Inside a mains hour meter this part carries the digit counter above the gears, and holds the two live terminals. Heights count from the tops of the motor plate's three pillars, x and y from the meter's axis: 2.2 mm studs at (4.5, 14), (4.5, -9) and (-14.5, 2); two 1.2 mm shafts along y at x = 0 and 8.4, height 9.4, the first with 14 mm wheels that, with an end spring and a thrust washer, fill y = -18.1 to 16.8, the second with carry pinions, the last ending at y = 12.7; a 4 x 2 mm rotor bush at (-11.30, -10.14) from -1.4; gears to be kept on their pins at (-4.43, 2.50) and (-7.59, -3.97), tops at -2.0 and -3.7; terminal tags 3.6 x 1 mm at (13.6, ±9); and a worm at (-8.6, 15.2), fitted last, with a 4 mm neck between wider ends. The housing is 41.2 mm between flats and 47.3 mm round, with a shelf at -2.9 under x = 17.5 and two ribs at height 0 under (-19.5, ±8); two 0.9 mm leads come up to the tags at (10.4, ±13); V-0, -10 to 50 °C, 100,000 a year.

Shaft positions must hold while the part carries mains terminals, so it is moulded in V-0 PBT with 30 % glass, which is stiff and creeps little.

A 1.5 mm deck lies on the pillars. One close hole and one slot locate it on the studs, and the third hole is wide, so the three never fight. Two cheeks stand 34.9 mm apart with 1.22 mm holes, through which the shafts are pushed; two slides in the mould core these.

The worm is wider above and below the deck than at its neck, so a 5.2 mm slot open to the deck's edge lets it in sideways. Posts under the deck end 0.3 mm above the two lower gears and keep them on their pins. The bush presses into a 3.98 mm seat, and each tag into a slot 0.08 mm narrower than itself. Two feet reach down to the housing's shelf, and the deck's opposite edge lies on the housing's two ribs.

The part in CadQuery (millimetres):

```python
"""Frame. Heights here count from the back of the housing; the pillars' tops are at DECK_Z."""

import cadquery as cq
from math import cos, radians, sin, tan

DRAFT = 0.5
WALL = 1.5
TIGHT = 0.02
PRESS = 0.04
ROOM_D, ROOM_FLATS = 47.6, 41.5
BAY_X = 13
BAY_Z = 16.6
SHELF_Z = BAY_Z + WALL
SHAFT_D = 1.2
AXIS_Z = 30.4
WHEELS = 7
WHEEL_PITCH = 4.1
WHEEL_Y = -17.4
DRUM_AT = 1.5
HUB_OUT = 0.2
COUNT_M = 0.6
WHEEL_TEETH = 20
CARRY_TEETH = 8
CARRY_X = COUNT_M * (WHEEL_TEETH + CARRY_TEETH) / 2
RED_Y, RED_W = WHEEL_Y + WHEELS * WHEEL_PITCH, 5
END_ROOM = 0.5  # before the first wheel, for the row's tolerance and growth
SHIM_T = 0.5  # the row's thrust washer, which keeps the input wheel's gate off the frame
SPRING_Y = WHEEL_Y - HUB_OUT - END_ROOM
TRAIN_M, PINION_TEETH, GEAR_TEETH, WORM_GEAR_TEETH = 0.4, 12, 24, 27
GEAR_W, PINION_W, GEAR_Z, GEAR_STEP = 1.3, 2, 14, 1.7
WORM_R = 2.6
WORM_Y = 15.2
LINK_ANGLES = (-46, -100, -116, -121)  # from the worm, axis by axis, to the rotor
LINK_TEETH = (WORM_GEAR_TEETH, GEAR_TEETH, GEAR_TEETH, GEAR_TEETH)


def polar(r, angle):
    return cq.Vector(r * cos(radians(angle)), r * sin(radians(angle)))


AXES = [cq.Vector(-COUNT_M * WHEEL_TEETH / 2 - WORM_R, WORM_Y)]
for teeth, angle in zip(LINK_TEETH, LINK_ANGLES):
    AXES.append(AXES[-1] + polar(TRAIN_M * (teeth + PINION_TEETH) / 2, angle))
WORM, *GEARS, ROTOR = AXES
GEAR_LEVELS = [GEAR_Z + k * GEAR_STEP for k in (2, 1, 0)]
BUSH_D = 4
BUSH_BORE = 1.5
BUSH_L = 2
BUSH_BOSS = 6.4
ROTOR_PINION_W = 3
CAM_W = 2.5
PLATE_Z, DECK_Z = 12.1, 21
PLATE_TOP, DECK_TOP, CHEEK_TOP = PLATE_Z + WALL, DECK_Z + WALL, AXIS_Z + 2.2
ROTOR_PINION_Z = PLATE_TOP + 0.2
BUSH_Z = (ROTOR_PINION_Z - 0.1 - BUSH_L, ROTOR_PINION_Z + ROTOR_PINION_W + CAM_W + 0.3)  # the pinion between them sets the rotor's end play
CHEEK_HALF = WALL / 2 - (AXIS_Z - DECK_TOP) * tan(radians(DRAFT))  # at the height of the shafts
CHEEK_Y, CHEEK_X, CHEEK_L = (SPRING_Y - CHEEK_HALF, RED_Y + RED_W + SHIM_T + CHEEK_HALF), 3.6, 15
SEAT_D = SHAFT_D + 0.02  # the shafts are pushed through both cheeks, and end 0.3 from the housing's walls
FEET = ((17.5, -12), (17.5, 12))
PILLARS, SPIGOT_D = ((4.5, 14), (4.5, -9), (-14.5, 2)), 2.2
TERMINAL_X = BAY_X + 0.1
TERMINAL_Y = 9
TERMINAL_T = 1
TAG_W = 3.6
WIRE_HOLES = ((10.4, -13), (10.4, 13))


def post(at, d, start, end):
    """A round boss with draft."""
    origin = cq.Vector(at) + cq.Vector(0, 0, start)
    plane = cq.Plane(origin=origin, xDir=(1, 0, 0), normal=(0, 0, 1 if end > start else -1))
    return cq.Workplane(plane).circle(d / 2).extrude(abs(end - start), taper=DRAFT)


def rib(at, x_size, y_size, start, end):
    """A flat rib with draft."""
    return cq.Workplane("XY", origin=(*at, start)).rect(x_size, y_size).extrude(end - start, taper=DRAFT)


def flatted(d, flats):
    square = cq.Workplane("XY", origin=(0, 0, DECK_Z)).rect(flats, flats).extrude(WALL)
    return (
        cq.Workplane("XY", origin=(0, 0, DECK_Z))
        .circle(d / 2)
        .extrude(WALL)
        .intersect(square)
        .edges("|Z")
        .fillet(1.5)
    )


def shaft_seats(y):
    """The two holes in a cheek."""
    return (
        cq.Workplane("XZ", origin=(0, y, AXIS_Z))
        .pushPoints([(0, 0), (CARRY_X, 0)])
        .circle(SEAT_D / 2)
        .extrude(WALL / 2, both=True)
    )


slot_mid = WORM - polar(10, LINK_ANGLES[0])
frame = (
    flatted(ROOM_D - 0.6, ROOM_FLATS - 0.6)
    # room for the gate's vestige
    .moveTo(ROOM_FLATS / 2, 0)
    .rect(2, ROOM_FLATS)
    .cutBlind(WALL)
    .moveTo(slot_mid.x, slot_mid.y)
    .slot2D(20 + 2 * WORM_R, 2 * WORM_R, LINK_ANGLES[0] + 180)
    .cutBlind(WALL)
    # A close hole and a slot locate the motor plate; the third hole is wide
    .moveTo(*PILLARS[0])
    .circle((SPIGOT_D + 0.1) / 2)
    .cutBlind(WALL)
    .moveTo(*PILLARS[1])
    .slot2D(SPIGOT_D + 0.6, SPIGOT_D + 0.1, 90)
    .cutBlind(WALL)
    .moveTo(*PILLARS[2])
    .circle((SPIGOT_D + 0.6) / 2)
    .cutBlind(WALL)
    .pushPoints([(TERMINAL_X + TERMINAL_T / 2, y) for y in (-TERMINAL_Y, TERMINAL_Y)])
    .rect(TERMINAL_T, TAG_W - 2 * PRESS)
    .cutBlind(WALL)
    .pushPoints(WIRE_HOLES)
    .circle(0.6)
    .cutBlind(WALL)
)

# Cheeks that carry both shafts, and a stop for the last carry pinion, which has no drum beyond it
for y in CHEEK_Y:
    frame = frame.union(rib((CHEEK_X, y), CHEEK_L, WALL, DECK_TOP, CHEEK_TOP)).cut(shaft_seats(y))
stop = RED_Y + DRUM_AT - 0.05
frame = frame.union(rib((CARRY_X, (stop + CHEEK_Y[1]) / 2), 1.2, CHEEK_Y[1] - stop, DECK_TOP, AXIS_Z - 1))

# The seat of the rotor's upper bush, posts that keep the gears on their pins, and feet on the housing's shelf
frame = frame.union(post(ROTOR, BUSH_BOSS, DECK_Z, BUSH_Z[1] + 0.3))
bush_seat = cq.Workplane("XY", origin=(ROTOR.x, ROTOR.y, BUSH_Z[1]))
frame = frame.cut(bush_seat.circle((BUSH_D - TIGHT) / 2).extrude(BUSH_L))
bush_seat = cq.Workplane("XY", origin=(ROTOR.x, ROTOR.y, BUSH_Z[1]))
frame = frame.cut(bush_seat.circle(BUSH_BORE / 2 + 0.4).extrude(DECK_TOP - BUSH_Z[1] + 1))
for at, z in zip(GEARS[1:], GEAR_LEVELS[1:]):
    frame = frame.union(post(at, 2.8, DECK_Z, z + GEAR_W + PINION_W + 0.3))
for at in FEET:
    frame = frame.union(post(at, 2.4, DECK_Z, SHELF_Z))

result = frame
```
